On an overlock machine the upper thread must be laid round a small finger beside the needle, so that the seam's edge isn't pulled tight; the loops then slip off to the rear. The finger sits on top of the presser foot. 1,200 a year.

Datum: the M2 hole in the foot's flat top; x to the right, y to the rear, mm.
- Needle: x 2.5, y 7.4 at this height. Its blade is 0.75 thick, but at the bottom of the stroke its 1.5 mm shank stands here.
- Knife: plane x 5.7.
- Upper looper: crosses above y 7.1 to 9.9, rising to the left at 45°. At x 5 its underside is 2.8 above the foot's top, with no cloth under the foot.
- Foot's right edge: x 5. Right of x 0.7 the foot is cut away behind y 3.5.
- The presser arm's side: x −3, from y 4.5 to the rear.

A thin guard lies on top under the same screw. Thread rubs here at 6,000 stitches a minute.

The thread's rubbing asks for a hard, smooth surface, and the shape is flat. So it is cut by laser from 1.5 mm DC01 steel, milled thinner along the finger, case-hardened, tumbled smooth and nickel plated.

The body is 7.7 mm wide and 6 mm long. Its left edge stays 0.3 mm to the right of the presser arm's side. Only the screw's grip keeps it from turning, so the finger is set beside the needle as the screw is tightened. Its right edge is flush with the foot's, 0.7 mm from the knife.

From the right corner a finger runs back to y 9, overhanging the cut-away part of the foot by 5.5 mm. It is 1.5 mm wide at the root and 1.2 at the tip, so loops slide off. Its inner side passes the needle's shank with 0.47 mm to spare, and it ends 1.6 mm past the needle's centre. A finger that ends at y 6.2, 1.2 mm ahead of the needle's centre, is too short: the thread that the needle holds crosses to the edge behind the tip, and isn't laid round the finger. Behind y 6 it is milled down from the top to 0.7 mm, which leaves 2.1 mm under the upper looper for the cloth to raise the foot; the full 1.5 mm leaves only 1.3. The tip and inner corner are rounded to 0.5 mm. A 2.2 mm hole takes the M2 screw.

The part in CadQuery (millimetres):

```python
"""Foot tongue, drawn in the machine's x and y: the brief's datum, the M2 hole, is at (79.5, 57). The underside is at z = 0."""

import cadquery as cq

NOSE_X = (72.5, 76.5)
SOLE_EDGE = 84.5
TONGUE_SCREW = (79.5, 57)
FOOT_TONGUE_T = 1.5
FINGER_T = 0.7  # where the upper looper crosses it

x, y = TONGUE_SCREW
result = (
    cq.Workplane("XY")
    .polyline([
        (NOSE_X[1] + 0.3, y - 3),
        (SOLE_EDGE, y - 3),
        (SOLE_EDGE, 66),
        (SOLE_EDGE - 1.2, 66),
        (SOLE_EDGE - 1.5, y + 3),
        (NOSE_X[1] + 0.3, y + 3),
    ])
    .close()
    .moveTo(x, y)
    .circle(1.1)
    .extrude(FOOT_TONGUE_T)
    # the two corners of the finger's tip, and the inner corner at its root
    .edges("|Z")
    .edges(cq.selectors.BoxSelector((SOLE_EDGE - 2, y + 2, 0), (SOLE_EDGE + 1, 67, FOOT_TONGUE_T)))
    .fillet(0.5)
    # the two corners of the left edge
    .edges("|Z")
    .edges("<X")
    .fillet(1)
    # the finger is milled down from the top, to pass under the upper looper
    .cut(cq.Workplane("XY", origin=(SOLE_EDGE - 1, y + 6, FINGER_T)).box(4, 4, 2, centered=(True, False, False)))
)
```
